One loose double gear, a wheel and a pinion in one piece, has to serve at two places in a robot's gear train. Each robot takes four, so 1,200 a year. z runs from the wheel's back face.

At both places the space between the neighbouring thrust faces is 10.3 mm, and the meshing axis is 11.5 mm away. All teeth are module 0.5, 20°.

- Place A: turns on a 2.97 mm shaft at up to 4,900 rpm. Its pinion drives a 33-tooth wheel at z 6.6 to 9.6.
- Place B: turns on a 3 mm pin. Its pinion drives a 33-tooth wheel at z 3.6 to 9.6, with 23 N at the teeth when the robot's wheel is held.

At both, a 13-tooth pinion with shift +0.25 drives the wheel and covers z 0 to 3. The driven wheels have shift −0.25. Grease is applied once.

The two places differ mainly in where the pinion meshes, so one long pinion covers both, and 1,200 a year share one mould. Acetal runs on steel with little grease.

The meshing gears fix 33 teeth on the wheel and 13 on the pinion. The wheel is 3 mm wide. The pinion runs on to 9.8 mm, past the end of the widest mesh. There the held wheel gives 23 / (6 × 0.5 × 0.3) = 26 MPa at the root, before the notch factor, and a 0.18 mm root radius eases the notch.

The gear is 10.1 mm long, which leaves 0.2 mm of end play. A 5 mm nose at the pinion's end takes the thrust inside the tooth roots. The bore is 3.1 mm, free on both shafts.

The wheel is cored out to a 1.6 mm web, so that rim and hub cool more evenly. The gate sits in a pocket 0.6 mm deep in the back, so its stub cannot rub on the neighbour.

The model, in build123d:

```python
"""First gear."""

import math
from functools import cache
from build123d import *

MODULE = 0.5
PINION_TEETH = 13
WHEEL_TEETH = 33
SHIFT = 0.25
PRESSURE_ANGLE = 20
BACKLASH = 0.08
ROOT_R = 0.18
GEAR_FACE = 3
GEAR_WEB, WEB_DRAFT, WEB_R = 1.6, 5, 0.5
GEAR_RIM_D = 12.4  # inside of the toothed rim
GEAR_HUB_D = 8.2
GEAR_BORE = 3.1
NOSE_D, NOSE_L = 5, 0.3  # thrust face at the end of a pinion
GATE_X, GATE_POCKET_D, GATE_POCKET_DEPTH, GATE_POCKET_DRAFT = 3.7, 2.4, 0.6, 10  # the gate's vestige lies below the gear's back
FIRST_GEAR_L = 10.1  # one moulding for both places; at place B its long pinion drives the whole 6 mm face of the wheel
SHAFT_CHAMFER = 0.3
UP = (Align.CENTER, Align.CENTER, Align.MIN)


@cache
def gear_outline(teeth, shift):
    """Involute spur teeth; one points along +x."""
    angle = math.radians(PRESSURE_ANGLE)
    pitch = MODULE * teeth / 2
    base, tip, root = pitch * math.cos(angle), pitch + MODULE * (1 + shift), pitch - MODULE * (1.25 - shift)
    thickness = MODULE * (math.pi / 2 + 2 * shift * math.tan(angle)) - BACKLASH / 2
    involute = lambda a: math.tan(a) - a
    half = lambda r: thickness / (2 * pitch) + involute(angle) - involute(math.acos(min(base / r, 1)))
    polar = lambda r, a: (r * math.cos(a), r * math.sin(a))
    flank, step = (base, (2 * base + tip) / 3, tip), 2 * math.pi / teeth
    foot, toe = math.sqrt(root * (root + 2 * ROOT_R)), half(root) + math.asin(ROOT_R / (root + ROOT_R))  # the ends of the root's fillet
    with BuildSketch() as outline:
        with BuildLine():
            for middle in (k * step for k in range(teeth)):
                for side in (-1, 1):
                    RadiusArc(polar(root, middle + side * toe), polar(foot, middle + side * half(foot)), -side * ROOT_R)
                    Line(*[polar(r, middle + side * half(r)) for r in (foot, base)])
                    ThreePointArc(*[polar(r, middle + side * half(r)) for r in flank])
                ThreePointArc(*[polar(tip, middle + side * half(tip)) for side in (-1, 0, 1)])
                ThreePointArc(*[polar(root, middle + a) for a in (toe, step / 2, step - toe)])
        make_face()
    return outline.sketch


length = FIRST_GEAR_L

with BuildPart() as gear:
    extrude(gear_outline(WHEEL_TEETH, -SHIFT), amount=GEAR_FACE)
    with BuildSketch(Plane.XZ) as recess:
        lean = (GEAR_FACE - GEAR_WEB) * math.tan(math.radians(WEB_DRAFT))
        Polygon((GEAR_HUB_D / 2, GEAR_FACE), (GEAR_HUB_D / 2 + lean, GEAR_WEB), (GEAR_RIM_D / 2 - lean, GEAR_WEB), (GEAR_RIM_D / 2, GEAR_FACE), align=None)
        fillet(recess.vertices().group_by(Axis.Y)[0], WEB_R)
    revolve(axis=Axis.Z, mode=Mode.SUBTRACT)
    with BuildSketch(Plane.XY.offset(GEAR_FACE)):
        add(gear_outline(PINION_TEETH, SHIFT))
    extrude(amount=length - GEAR_FACE - NOSE_L)
    Cylinder(NOSE_D / 2, length, align=UP)
    Cylinder(GEAR_BORE / 2, length, align=UP, mode=Mode.SUBTRACT)
    Cone(GEAR_BORE / 2 + SHAFT_CHAMFER, GEAR_BORE / 2, SHAFT_CHAMFER, align=UP, mode=Mode.SUBTRACT)
    with BuildSketch():  # pocket for the gate
        with Locations((GATE_X, 0)):
            Circle(GATE_POCKET_D / 2)
    extrude(amount=GATE_POCKET_DEPTH, taper=GATE_POCKET_DRAFT, mode=Mode.SUBTRACT)

result = gear.part
```
